- The middle member of a stage: it slides over a column's cap and carries a cross slide. 150 a year.
- Datum: underside z = 0, lead screw's line x = 0, column's centre y = 0 with travel at zero. Travel is -15 to +165 mm.
- Below: two 12 mm wide rails at x ±35 on four fixed blocks at y ±47, whose inner sides are 43 mm apart. The cap's land lies at z -11.5.
- Screw's axis at z -1.5. Its bearing blocks, at y -311 and 100, hang from z 12.5. A fixed nut block, 35 mm wide, passes between them.
- On top: two 27 mm wide blocks at y -160 and 76, seats at z 17.5, with 45 N on them; the front one sets squareness. A 35 mm wide nut block sits at y -232, z 18.
- A belt motor's plate bolts to the front end at y -317.
- Four M6 cap screws at x 12, y ±42 and ±56 must be reachable from above.
- In the right side (+x): two light barriers at y 20 and -170, and two M4 screws at y 58 and 84 for a cable chain's shelf. Leads run on top, under the cross slide, right of x 22 and behind y -172.
- Two M5 stop screws at x 12, y 11 and -201.5, meet the fixed nut at the ends of travel. A flag for the cross travel stands on two M3 screws at y -187.7.

Strength isn't the problem. At full travel the rear block hangs 194 mm beyond the column's blocks, and 45 N there gives about 3 MPa. Straightness and fit decide, so the slide is milled from one piece of 6061-T6, 422 x 98 mm and 19 mm thick at the rails, but 14.5 mm at the right one behind y -172, where the leads lie in a rebate. Rail seats, shoulders and screw tunnel are cut in one set-up.

The tunnel is 37 mm wide, which leaves the nut block 1 mm on each side, and has a 6.5 mm deck above it. Ribs 2.5 mm thick run down both its edges to z -10.5. They stiffen the thinned middle and pass 0.5 mm from the rail blocks and 1 mm above the cap's land.

On top, the cross blocks lie in grooves 27.4 mm wide. The front block is pushed against its groove's rear wall, which holds the axes square; the rear one settles on its rail. Four 11 mm holes let the M6 heads through.

CAD program (CadQuery, mm):

```python
"""Y slide."""

import math
import cadquery as cq

LEFT = (-1, 0, 0)
BACK = (0, 1, 0)
UP = (0, 0, 1)
DOWN = (0, 0, -1)
SIDES = (-1, 1)
PITCH = {3: 0.5, 4: 0.7, 5: 0.8, 6: 1.0, 8: 1.25}
CLEAR = {3: 3.4, 4: 4.5, 5: 5.5, 6: 6.6, 8: 9.0}
SINK = {3: 6.0, 4: 8.0, 5: 9.5, 6: 11.0, 8: 13.5}
LEAD_IN = 0.4
DOWEL_SLIP = 5.02


class Holes:
    """Like holes: their mouths, the way into the metal, and how they are finished."""

    def __init__(self, at, way, d, depth, kind="drilled", through=True, lead_in=0):
        self.at = at
        self.way = way
        self.d = d
        self.depth = depth
        self.kind = kind
        self.through = through
        self.lead_in = lead_in


def tapped(at, way, size, depth, through=False):
    return Holes(at, way, size, depth, "tapped", through)


def cleared(at, way, size, depth):
    return Holes(at, way, CLEAR[size], depth)


def seat(at, way, d, depth):
    return Holes(at, way, d, depth, "reamed", False, LEAD_IN)


def row(count, pitch, middle=0):
    return [middle + pitch * (k - (count - 1) / 2) for k in range(count)]


class Guide:
    """A profile rail with its blocks."""

    def __init__(self, width, pitch, overall, block_width, along, across):
        self.width = width
        self.pitch = pitch
        self.overall = overall
        self.block_width = block_width
        self.along = along
        self.across = across


class Motor:
    """A hybrid stepper with its drive."""

    def __init__(self, side, holes):
        self.side = side
        self.holes = holes


SMALL_GUIDE = Guide(12, 25, 13, 27, 15, 20)  # miniature size 12
LONG_GUIDE = Guide(12, 25, 13, 27, 20, 20)  # its long block
BLOCK_FLOAT = 0.2  # one row of blocks bears on a datum edge, and the other settles on its rail
SMALL_MOTOR = Motor(42.3, 31)  # NEMA 17
FOOT_Z, FOOT_T = 141, 28
COLUMN_Z, COLUMN_L = FOOT_Z + FOOT_T, 430
CAP_Z, CAP_T = COLUMN_Z + COLUMN_L, 12
Y_SEAT = CAP_Z + CAP_T + SMALL_GUIDE.overall
SLIDE_T, DATUM_H = 19, 1.5
X_SEAT = Y_SEAT + SLIDE_T - DATUM_H + SMALL_GUIDE.overall
Y_AXIS_X, Y_AXIS_Z = 18.5, 622.5
X_AXIS_Y, X_AXIS_Z = -232, 658
SENSOR_HOLES = 15
SENSOR_SLOT = (3.7, 9.7)
OVERRUN = 3  # from the switching point to the hard stop
FLAG_W = 16
FLAG_T = 2
FLAG_HOLES = 8
CLIP_ARM = 10
CAP_SCREWS = [(30.5, s * y) for y in (42, 56) for s in SIDES]  # reached through holes in slide and top plate
BLOCK_T = 10
BLOCK_FOOT = 14
BLOCK_HOLES = 28
BLOCK_SPIGOT = (5, 2)  # across, high: it puts the screw in line with its rails
NUT_BLOCK_L = 20
NUT_BLOCK_W = 35
NUT_BLOCK_FOOT = 16
NUT_FLANGE = 7.5
NUT_FOOT_HOLES = 18
NUT_FOOT_AT = 8
Y_CENTRES = 73
Y_BELT_TILT = 1.5
SLIDE_W, SLIDE_Y, SLIDE_R = 98, (-317, 105), 3
SLIDE_L, SLIDE_MID = SLIDE_Y[1] - SLIDE_Y[0], sum(SLIDE_Y) / 2
Y_RAIL_X = 35
Y_SHOULDER = 2.5
Y_SHOULDER_W, X_GROOVE_W = 2 * Y_RAIL_X - SMALL_GUIDE.width, NUT_BLOCK_W + 0.06
TUNNEL_W, RIB_T, RIB_H = 37, 2.5, 10.5
CEILING = Y_AXIS_Z + BLOCK_FOOT - Y_SEAT
Y_FIXED = -316
Y_SPAN = 411
Y_NUT = -34
Y_RANGE = (-15, 165)
STOP_X, STOP_D = 12, 5
Y_STOPS = (Y_NUT + NUT_BLOCK_L + NUT_FLANGE - Y_RANGE[0] + STOP_D / 2, Y_NUT - Y_RANGE[1] - STOP_D / 2)
Y_SENSOR_Y = (FLAG_W / 2 - Y_RANGE[0] - OVERRUN, -FLAG_W / 2 - Y_RANGE[1] + OVERRUN)
Y_SENSOR_Z, RECESS_DEPTH, RECESS = 10.5, 5, (14, 33, 4.5)
RECESS_AT = [(SLIDE_W / 2 - RECESS_DEPTH + RECESS[0] / 2, y) for y in Y_SENSOR_Y]
TAB_SCREWS = (-43, -30.3)
Y_MOTOR_X = round(Y_AXIS_X + Y_CENTRES * math.cos(math.radians(Y_BELT_TILT)), 2)
Y_MOTOR_Z = round(Y_AXIS_Z - Y_CENTRES * math.sin(math.radians(Y_BELT_TILT)), 2)
REBATE_X, REBATE_Y, REBATE_FLOOR, REBATE_R = 22, -172, 14.5, 6.5  # the leads' way under the X rails
REBATE = (SLIDE_W / 2 + 2 * REBATE_R - REBATE_X, SLIDE_Y[1] + 2 * REBATE_R - REBATE_Y)
REBATE_AT = (REBATE_X + REBATE[0] / 2, REBATE_Y + REBATE[1] / 2)
SLIDE_LEADS = [(44.5, -1, (-118.5, 56.5)), (26, 1, (-93.5, 81.5))]  # lead's x, side of its clips' screws, their y
TOP_STEPS = ((-200, X_AXIS_Z + BLOCK_FOOT - X_SEAT), (-172, 12.5))  # the cross slide's plate: the y where each level of its underside ends, and that level's height above its rail seats
X_RAIL_Y = (-160, 76)
X_BLOCK_X = 13.5
X_BLOCK_GROOVE_W = LONG_GUIDE.block_width + 2 * BLOCK_FLOAT
X_BLOCK_GROOVE_Y = (X_RAIL_Y[0] - BLOCK_FLOAT, X_RAIL_Y[1])  # the front block bears on its groove's rear wall, which holds X square to Y
X_NUT = 0.5
X_FLAG_X = 10
X_FLAG_SCREWS = 10
X_FLAG_Y = TOP_STEPS[1][0] - sum(SENSOR_SLOT) / 2 + FLAG_T / 2
SHELF_SCREW_Y, SHELF_SCREW_Z = (58, 84), 10
Y_RAIL_HOLES = row(17, SMALL_GUIDE.pitch)
DECK = SLIDE_T - CEILING
X_GROOVE_DEPTH = Y_SEAT + SLIDE_T - X_AXIS_Z + NUT_BLOCK_FOOT
SLIDE_RAIL_TAPS = tapped([(s * Y_RAIL_X, SLIDE_MID + y, 0) for s in SIDES for y in Y_RAIL_HOLES], UP, 3, 7.5)
SLIDE_BLOCK_TAPS = tapped([(x, Y_FIXED + y + BLOCK_T / 2, SLIDE_T) for y in (0, Y_SPAN) for x in row(2, BLOCK_HOLES)], DOWN, 4, DECK, True)
SLIDE_SPIGOT_HOLES = seat([(0, Y_FIXED + y + BLOCK_T / 2, CEILING) for y in (0, Y_SPAN)], UP, DOWEL_SLIP, BLOCK_SPIGOT[1] + 0.5)
SLIDE_ACCESS = Holes([(x - Y_AXIS_X, y, SLIDE_T) for x, y in CAP_SCREWS], DOWN, SINK[6], DECK)
SLIDE_STOP_TAPS = tapped([(STOP_X, y, SLIDE_T) for y in Y_STOPS], DOWN, STOP_D, DECK, True)
SLIDE_FLAG_TAPS = tapped([(x - Y_AXIS_X, X_FLAG_Y - X_FLAG_SCREWS, SLIDE_T) for x in row(2, FLAG_HOLES, X_FLAG_X)], DOWN, 3, DECK, True)
SLIDE_CLIP_TAPS = tapped([(x + side * CLIP_ARM, y, REBATE_FLOOR) for x, side, ys in SLIDE_LEADS for y in ys], DOWN, 4, 7)
SLIDE_X_BLOCK_HOLES = cleared([(x - Y_AXIS_X, y, CEILING) for rail in X_RAIL_Y for x in row(2, LONG_GUIDE.along, X_BLOCK_X) for y in row(2, LONG_GUIDE.across, rail)], UP, 3, DECK - DATUM_H)
SLIDE_NUT_HOLES = cleared([(X_NUT + NUT_FOOT_AT - Y_AXIS_X, y, CEILING) for y in row(2, NUT_FOOT_HOLES, X_AXIS_Y)], UP, 4, DECK)
SLIDE_PLATE_TAPS = tapped([(Y_MOTOR_X + x - Y_AXIS_X, SLIDE_Y[0], Y_MOTOR_Z + SMALL_MOTOR.holes / 2 - Y_SEAT) for x in TAB_SCREWS], BACK, 4, 9)
SLIDE_SENSOR_TAPS = tapped([(SLIDE_W / 2 - RECESS_DEPTH, h, Y_SENSOR_Z) for y in Y_SENSOR_Y for h in row(2, SENSOR_HOLES, y)], LEFT, 3, 6)
SLIDE_SHELF_TAPS = tapped([(SLIDE_W / 2, y, SHELF_SCREW_Z) for y in SHELF_SCREW_Y], LEFT, 4, 7.5)


def block(xs, ys, zs):
    size = (xs[1] - xs[0], ys[1] - ys[0], zs[1] - zs[0])
    return cq.Workplane("XY").box(*size, centered=False).translate((xs[0], ys[0], zs[0]))


def rounded(width, length, radius, height):
    return cq.Workplane("XY").rect(width, length).extrude(height).edges("|Z").fillet(radius)


def barrel(d, depth):
    return cq.Workplane("XY").circle(d / 2).extrude(depth)


def both(width, middle=0):
    return middle - width / 2, middle + width / 2


def drill(body, *patterns):
    for holes in patterns:
        bit = barrel(holes.d, holes.depth)
        if holes.kind == "tapped" and not holes.through:
            bit = bit.union(barrel(holes.d - PITCH[holes.d], holes.depth + 2 * PITCH[holes.d]))
        if holes.kind == "reamed" and not holes.through:
            bit = bit.union(barrel(holes.d - 0.2, holes.depth + 0.5))
        if holes.lead_in:
            cone = cq.Solid.makeCone(holes.d / 2 + holes.lead_in, holes.d / 2, holes.lead_in)
            bit = bit.union(cq.Workplane(obj=cone))
        bits = [bit.val().moved(cq.Location(cq.Plane(p, normal=holes.way))) for p in holes.at]
        body = body.cut(cq.Workplane("XY").newObject(bits))
    return body


slide = rounded(SLIDE_W, SLIDE_L, SLIDE_R, SLIDE_T).translate((0, SLIDE_MID, 0))
for x, y in RECESS_AT:
    slide = slide.cut(rounded(*RECESS, SLIDE_T).translate((x, y, 0)))
slide = (
    slide.union(block(both(Y_SHOULDER_W), SLIDE_Y, (-Y_SHOULDER, 0)))
    .union(block(both(TUNNEL_W + 2 * RIB_T), SLIDE_Y, (-RIB_H, 0)))
    .cut(block(both(TUNNEL_W), SLIDE_Y, (-RIB_H, CEILING)))
    .cut(block(both(SLIDE_W), both(X_GROOVE_W, X_AXIS_Y), (SLIDE_T - X_GROOVE_DEPTH, SLIDE_T)))
)
for middle in X_BLOCK_GROOVE_Y:
    slide = slide.cut(block(both(SLIDE_W), both(X_BLOCK_GROOVE_W, middle), (SLIDE_T - DATUM_H, SLIDE_T)))
slide = slide.cut(rounded(*REBATE, REBATE_R, SLIDE_T - REBATE_FLOOR).translate((*REBATE_AT, REBATE_FLOOR)))
slide = drill(slide, SLIDE_RAIL_TAPS, SLIDE_BLOCK_TAPS, SLIDE_STOP_TAPS, SLIDE_FLAG_TAPS, SLIDE_CLIP_TAPS, SLIDE_X_BLOCK_HOLES, SLIDE_NUT_HOLES)
slide = drill(slide, SLIDE_SPIGOT_HOLES, SLIDE_ACCESS, SLIDE_PLATE_TAPS, SLIDE_SENSOR_TAPS, SLIDE_SHELF_TAPS)

result = slide
```
